Design the middle of an air shower's roof: the passage's ceiling and the header over each door. It fits between two roof caps 910 apart, 1250 deep and 85 high. Datum: centre of the ceiling's underside, entry at -y.

- Caps: M6 bolts at y ±190 and ±380, 25 mm grommets at y ±480, all 42.5 up.
- Lamp: 600 x 70, central; M4 screws at x ±315. Sensor: M30 at y -90.
- Cover: M5 at x 0, ±210, ±420, y ±609.
- Entry door, turned half round for the exit: head stop, M5 at x -60, 170, 400, y -565; magnet, M6 at x -340, -240, y -558.5; cable bushes of 10 at x -290, -150, y -565; closer shoe, M5 at x 171, 209, 37.5 up the outer face.

A bracket leads the magnet's 1800 N into the header. Wiped with alcohol; nothing may flake. 300 a year.

Ceiling and headers can be one sheet, which leaves no seam across the passage to clean. I fold a pan of 910 x 1250 x 85 from 1.5 mm stainless 304, with inside radius 3. Bare stainless has no paint to chip. At 300 a year, laser and press brake avoid dedicated tools.

The two headers end in lips, turned 28 inward. They stiffen the headers' upper edges and hold the cover's ten M5 clinch nuts. At 16 from the outer face, the nuts sit clear of the bend. The side walls have no lips.

The bolts to the caps and the magnet's screws get 9 mm holes for M6, and the head stops' screws 6.5 for M5, because these patterns join folded and welded parts whose errors add up. The closer shoe's nuts are clinched into the header, so its screws go in from outside. The lamp's cut-out is 602 x 72, which leaves 1 mm all round, and the sensor's hole is 30.5.

CAD program (build123d, mm):

```python
"""Roof tray. Its floor is the ceiling of the passage, and its ends are the door headers."""

from build123d import *

WIDTH, DEPTH, HEIGHT = 1560, 1250, 2100
CAB_W = 325
ROOF_H = 85
T, BEND_R = 1.5, 3  # sheet and inside bend radius
SEAM = 0.2  # fit-up gap of welded corners
DOORWAY = WIDTH - 2 * CAB_W
CEILING = HEIGHT - ROOF_H
FRONT = -DEPTH / 2
WIDE = {5: 6.5, 6: 9}  # clearance holes of patterns that cross bends and welds
CLINCH = {4: (5.4, 7.9, 2), 5: (6.4, 8.7, 2), 6: (8.7, 11, 4)}  # hole, body, height
TIE_Y = (-380, -190, 190, 380)  # bolts between the three parts of base and roof
TRAY_LIP = 28
COVER_SCREWS = [(k * 210, s * (DEPTH / 2 - 16)) for s in (-1, 1) for k in range(-2, 3)]
WAY_Y, WAY_HOLE, BUSH_HOLE = 480, 25, 10  # cable ways through the roof
LAMP_L = 600
LAMP_W = 70
LAMP_SCREW_X = 315
SEAL_SET = 5
DOOR_T = 40
DOOR_Z = (5, CEILING - 3)
STOP_D = 30
STOP_FACE = FRONT + DOOR_T + SEAL_SET
STOP_Y = STOP_FACE + STOP_D / 2
LOCK_X = -290
LOCK = (170, 24, 41)
LOCK_SCREW = 50
ARMATURE = (130, 12, 33)
ARMATURE_LIFT = 2.5
LOCK_Y = FRONT + DOOR_T + ARMATURE_LIFT + ARMATURE[1] + LOCK[1] / 2
LOCK_SCREWS, LOCK_THREAD = [(LOCK_X + s * LOCK_SCREW, LOCK_Y) for s in (-1, 1)], 6
SWITCH_X = -150
HEAD_SCREW_X = (-60, 170, 400)
HEAD_TAP = (5, 10, 11.5)
CLOSER_H = 38
CLOSER_AT = (230, FRONT, DOOR_Z[1] - 5 - CLOSER_H / 2)
ARM_T = 6
ARM_RISE = 37
SLEEVE = 14
EYE_T = 9
PIVOT_WASHER = 1.6
SHOE_X = 190
SHOE_SCREWS = [(-19, 19), (19, 19)]
ARM_Z = CLOSER_AT[2] + ARM_RISE
FOREARM_Z = ARM_Z + ARM_T + PIVOT_WASHER + SLEEVE / 2
SHOE_Z = FOREARM_Z - EYE_T / 2 - PIVOT_WASHER
SENSOR_Y = -90
SENSOR_D = 30
X, Y, Z = Vector(1, 0, 0), Vector(0, 1, 0), Vector(0, 0, 1)
STANDING = (Align.CENTER, Align.CENTER, Align.MIN)
CUT = Mode.SUBTRACT


def middle(span):
    return (span[0] + span[1]) / 2


def length(span):
    return span[1] - span[0]


def about(size, centre=0):
    return (centre - size / 2, centre + size / 2)


def facing(origin, z, x=None):
    """A place whose z axis points along z."""
    return Location(Plane(origin, x_dir=x or (Y if abs(z.X) > 0.5 else X), z_dir=z))


def block(x, y, z, mode=Mode.ADD):
    with Locations((middle(x), middle(y), middle(z))):
        Box(length(x), length(y), length(z), mode=mode)


def boss(points, way, d, height, mode=Mode.ADD):
    with Locations(*[facing(p, way) for p in points]):
        Cylinder(d / 2, height, align=STANDING, mode=mode)


def drill(points, way, d, depth):
    boss(points, way, d, depth, CUT)


def plate(width, height, corner=0, window=None, holes=(), d=0):
    """A rectangular outline, with a window in its middle and holes of diameter d."""
    with BuildSketch() as outline:
        RectangleRounded(width, height, corner) if corner else Rectangle(width, height)
        if window:
            RectangleRounded(*window, mode=CUT)
        if holes:
            with Locations(*holes):
                Circle(d / 2, mode=CUT)
    return outline.sketch


def folded(*line, t=T, radii=None):
    """The section of a bent sheet. One face runs along the line, and the metal lies to its left."""
    face = [Vector(p) for p in line]
    lefts = [Z.cross(b - a).normalized() for a, b in zip(face, face[1:])]
    mitres = [lefts[0], *((m + n) / (1 + m.dot(n)) for m, n in zip(lefts, lefts[1:])), lefts[-1]]
    back = [p + m * t for p, m in zip(face, mitres)]
    with BuildSketch() as section:
        Polygon(*face, *back[::-1], align=None)
        for k, radius in enumerate(radii or [BEND_R] * (len(line) - 2), 1):
            inner, outer = (back[k], face[k]) if lefts[k - 1].cross(lefts[k]).Z > 0 else (face[k], back[k])
            for corner, r in ((inner, radius), (outer, radius + t)):
                fillet(section.vertices().sort_by_distance(corner)[0], r)
    return section.sketch


def pan(width, depth, height, lip=0, t=T, r=BEND_R):
    """A folded pan with closed corners, its floor on z = 0. The lips turn inward from the two walls along y."""
    def across(size, lip):
        line = [(-size / 2, height), (-size / 2, 0), (size / 2, 0), (size / 2, height)]
        line = [(lip - size / 2, height), *line, (size / 2 - lip, height)] if lip else line
        return folded(*line, t=t, radii=[r] * (len(line) - 2))

    bend = r + t
    with BuildPart() as part:
        extrude(Plane.YZ * across(depth, 0), width / 2 - bend, both=True)
        extrude(Plane.XZ * across(width, lip), depth / 2 - bend, both=True)
        for s in (-1, 1):
            block(about(t, s * (width - t) / 2), about(depth - 2 * (t + SEAM)), (bend, height - bend if lip else height))
            block(about(width), about(t, s * (depth - t) / 2), (bend, height))
    return part.part


with BuildPart() as part:
    add(Rot(0, 0, 90) * pan(DEPTH, DOORWAY, ROOF_H, TRAY_LIP))
    extrude(plate(LAMP_L + 2, LAMP_W + 2, 3), T, mode=CUT)
    drill([(0, SENSOR_Y, 0)], Z, SENSOR_D + 0.5, T)
    drill([(x, y, ROOF_H) for x, y in COVER_SCREWS], -Z, CLINCH[5][0], T)
    drill([(-DOORWAY / 2, y, ROOF_H / 2) for y in TIE_Y], X, WIDE[6], DOORWAY)
    for s in (-1, 1):
        drill([(-DOORWAY / 2, s * WAY_Y, ROOF_H / 2)], X, WAY_HOLE, DOORWAY)
        drill([(s * LAMP_SCREW_X, 0, 0)], Z, CLINCH[4][0], T)
        drill([(s * x, s * STOP_Y, 0) for x in HEAD_SCREW_X], Z, WIDE[HEAD_TAP[0]], T)
        drill([(s * x, s * y, 0) for x, y in LOCK_SCREWS], Z, WIDE[LOCK_THREAD], T)
        drill([(s * x, s * STOP_Y, 0) for x in (LOCK_X, SWITCH_X)], Z, BUSH_HOLE, T)
        drill([(s * (SHOE_X + x), s * FRONT, SHOE_Z + z - CEILING) for x, z in SHOE_SCREWS], Y * s, CLINCH[5][0], T)

result = part.part
```
